- Holds one rubber mount of a robot's floating cover, and the switch that notices when the cover is pushed.
- Datum: the mount's axis, on the face that it stands on; x points toward the switch.
- Mount: M8 stud through the plate, nut below.
- Switch: M12 × 1 barrel at x 40, looking up at a screw head 26 mm above the datum. Its height must be adjustable.
- A stop for a cover that is leaned on: an M6 screw at x 40 and 32 mm to one side. That side differs between the robot's left and right.
- Support: an upright post under the plate, from x −27.7 to −2.3, whose top lies 26.6 mm below the datum. Its face at x −27.7 looks away from the switch, with two M8 screws already in it, 28 mm apart and 39.6 mm below the datum. The plate arrives with the cover from above and must drop onto them.
- Loads: 100 N sideways at the mount; 300 N down on the stop.
- Damp, under a cover. 1,200 a year.

The plate has to arrive from above and hang on two screws, so it is an angle with a forked leg. Two slots, 10 mm wide and open at the bottom, drop over the M8 screws. Their closed ends rest on the threads and set the height; then the screws are tightened.

I cut it from 4.76 mm 304 by laser and fold it once. The worst case is 300 N on the stop, 68 mm from the post's face. That is 20 N m on a section 84 mm wide, or about 64 MPa. The end sinks about 0.5 mm, but the switch sinks with the stop, so its gap hardly changes.

The leg reaches 50 mm down, past the screws. The top runs 16 mm beyond the switch's centre. The switch screws into the plate itself, so turning it sets its gap. M6 threads on both sides of the switch let one plate serve left and right, with only one of them used.

The model, in build123d:

```python
"""Switch plate. An angle under the rubber mount, with a forked leg for the post and a prop's thread for either side. Drawn from the mount's seat."""

import math
from build123d import *

SKIN_T = 1.9
FOOT_T = 3.42
HEAVY_T, HEAVY_R = 4.76, 6  # 3/16 inch stainless
CLEAR = {3: 3.4, 4: 4.5, 5: 5.5, 6: 6.6, 8: 9, 10: 11, 12: 13}  # ISO 273 clearance holes
LAP = 22
LAP_INSET = 7
RELIEF_R = 4
FOOT_Z = 630
MOUNT_FREE = 40
MOUNT_SAG = 2
MOUNT_H = MOUNT_FREE - MOUNT_SAG
FRONT_MOUNT, REAR_MOUNT = (178, 300), (220, -240)
POST_BAR = (25.4, 50.8)
POST_BACK = 15
FORK_Z, FORK_PITCH, FORK_W, FORK_LEG = 549, 28, 10, 50  # the switch plate's leg, which drops over two screws in the post
SWITCH_OFF = 40
SWITCH_PLATE_W = 84
PROP_OFF = 32


def pierce(places, d, depth=8):
    """Holes square to a sheet."""
    with Locations(*places):
        Hole(d / 2, depth)


def pair(pitch, at=(0, 0), upright=False):
    return [(at[0], at[1] + s * pitch / 2) if upright else (at[0] + s * pitch / 2, at[1]) for s in (1, -1)]


def meet(*planes):
    """The point that three planes share."""
    a, b, c = (p.z_dir for p in planes)
    spans = (b.cross(c), c.cross(a), a.cross(b))
    return sum((s * p.z_dir.dot(p.origin) for s, p in zip(spans, planes)), Vector()) / a.dot(spans[0])


class Wall:
    """A flat part of a folded sheet: a convex outline on its outer face. The metal lies behind the normal."""

    def __init__(self, normal, *corners):
        corners = [Vector(c) for c in corners]
        self.normal, self.middle = Vector(normal).normalized(), sum(corners, Vector()) / len(corners)
        self.limits = [self.limit(a, b - a) for a, b in zip(corners, corners[1:] + corners[:1])]

    @property
    def plane(self):
        return Plane(self.middle, z_dir=self.normal)

    def limit(self, point, along):
        """An edge, as a point on it and the direction that leads off the wall."""
        out = along.cross(self.normal).normalized()
        return point, out if out.dot(point - self.middle) > 0 else -out

    def edge(self, point, along):
        """The number of the edge that runs nearest to a line."""
        out = self.limit(point, along)[1]
        return max(range(len(self.limits)), key=lambda k: self.limits[k][1].dot(out))

    def trim(self, a, b, by):
        """Sets the edge from a to b back."""
        k = self.edge(a, b - a)
        point, out = self.limits[k]
        self.limits[k] = (point - out * by, out)
        return self

    def inset(self, by):
        self.limits = [(point - out * by, out) for point, out in self.limits]
        return self

    def lap(self, a, b, width=LAP, inset=LAP_INSET):
        """A tab of the next panel that lies under this wall's edge from a to b."""
        tab = Wall(self.normal, *(c - self.normal * SKIN_T for c in self.corners())).inset(inset).trim(a, b, -inset)
        point, out = tab.limit(a - self.normal * SKIN_T, b - a)
        tab.limits.append((point - out * width, -out))
        return Wall(self.normal, *tab.corners())

    def corners(self):
        ring = [self.plane.from_local_coords(p) for p in ((-2000, -2000), (2000, -2000), (2000, 2000), (-2000, 2000))]
        for point, out in self.limits:
            kept = []
            for a, b in zip(ring, ring[1:] + ring[:1]):
                da, db = (a - point).dot(out), (b - point).dot(out)
                if da <= 0:
                    kept.append(a)
                if da * db < 0:
                    kept.append(a + (b - a) * (da / (da - db)))
            ring = kept
        return ring

    def face(self, corner_r=0):
        face = Face(Wire.make_polygon(self.corners()))
        return face.fillet_2d(corner_r, face.vertices()) if corner_r else face

    def row(self, a, b, inside, distances):
        """Places on the outer face, along the edge from a to b and inside it."""
        along, out = (b - a).normalized(), self.limit(a, b - a)[1]
        return [Plane(a + along * d - out * inside, x_dir=along, z_dir=self.normal).location for d in distances]


def fold(thickness, radius, *bends, reliefs=()):
    """Adds a folded sheet to the part. Each bend is a pair of walls, which end where its radius begins; reliefs are corners where bends meet."""
    axes, faces = [], {}
    for a, b in bends:
        depth = radius + thickness if (b.middle - a.middle).dot(a.normal) < 0 else -radius
        along = a.normal.cross(b.normal).normalized()
        point = meet(a.plane.offset(-depth), b.plane.offset(-depth), Plane(a.middle, z_dir=along))
        for wall in (a, b):
            wall.limits[wall.edge(point, along)] = wall.limit(point + wall.normal * depth, along)
        axes.append((point, along, depth))
    for wall in dict.fromkeys(w for bend in bends for w in bend):
        faces[wall] = wall.face()
        for corner in (c for c in reliefs if abs((c - wall.middle).dot(wall.normal)) < 1e-6):
            faces[wall] = (faces[wall] - Face(Wire.make_circle(RELIEF_R, Plane(corner, z_dir=wall.normal)))).face()
    solids = [Solid.extrude(face, wall.normal * -thickness) for wall, face in faces.items()]
    for (a, b), (point, along, depth) in zip(bends, axes):
        ends = [[c.dot(along) for c in (Vector(v) - point for v in faces[w].vertices()) if c.cross(along).length < abs(depth) + 1e-6] for w in (a, b)]
        start, stop = (point + along * s for s in (max(map(min, ends)), min(map(max, ends))))
        root = Face(Wire.make_polygon([p + a.normal * r for p, r in ((start, depth), (stop, depth), (stop, depth - thickness), (start, depth - thickness))]))
        solids.append(Solid.revolve(root, a.normal.get_angle(b.normal), Axis(point, along)))
    add(solids)


def strip(y0, y1, *points):
    """The walls of a strip from y0 to y1 whose outer face runs through (x, z) points, with the metal on its right."""
    return [Wall((z0 - z1, 0, x1 - x0), (x0, y0, z0), (x1, y0, z1), (x1, y1, z1), (x0, y1, z0)) for (x0, z0), (x1, z1) in zip(points, points[1:])]


def chain(walls):
    return list(zip(walls, walls[1:]))


MOUNTS = [Pos(s * x, y, FOOT_Z - FOOT_T - MOUNT_H) * Rot(0, 0, math.copysign(90, y)) for x, y in (FRONT_MOUNT, REAR_MOUNT) for s in (1, -1)]  # the four mounts' places on the robot; x points toward the switch


def point(place, *local):
    return (place * Pos(*local)).position


leg, half, screw_z = -POST_BACK - POST_BAR[0] / 2 - HEAVY_T, SWITCH_PLATE_W / 2, FORK_Z - MOUNTS[0].position.Z
with BuildPart() as plate:
    fold(HEAVY_T, HEAVY_R, *chain(strip(-half, half, (leg, -FORK_LEG), (leg, 0), (SWITCH_OFF + 16, 0))))
    with BuildSketch(Plane.YZ.offset(leg)), Locations(*pair(FORK_PITCH, (0, -FORK_LEG))):
        SlotOverall(2 * (FORK_LEG + screw_z + 8 / 2), FORK_W, rotation=90)
    extrude(amount=HEAVY_T, mode=Mode.SUBTRACT)
    pierce([(0, 0)], CLEAR[8])
    pierce([(SWITCH_OFF, 0)], 12)  # M12 x 1, the barrel of an IEC 60947-5-2 proximity switch
    pierce(pair(2 * PROP_OFF, (SWITCH_OFF, 0), upright=True), 6)  # M6

result = plate.part
```
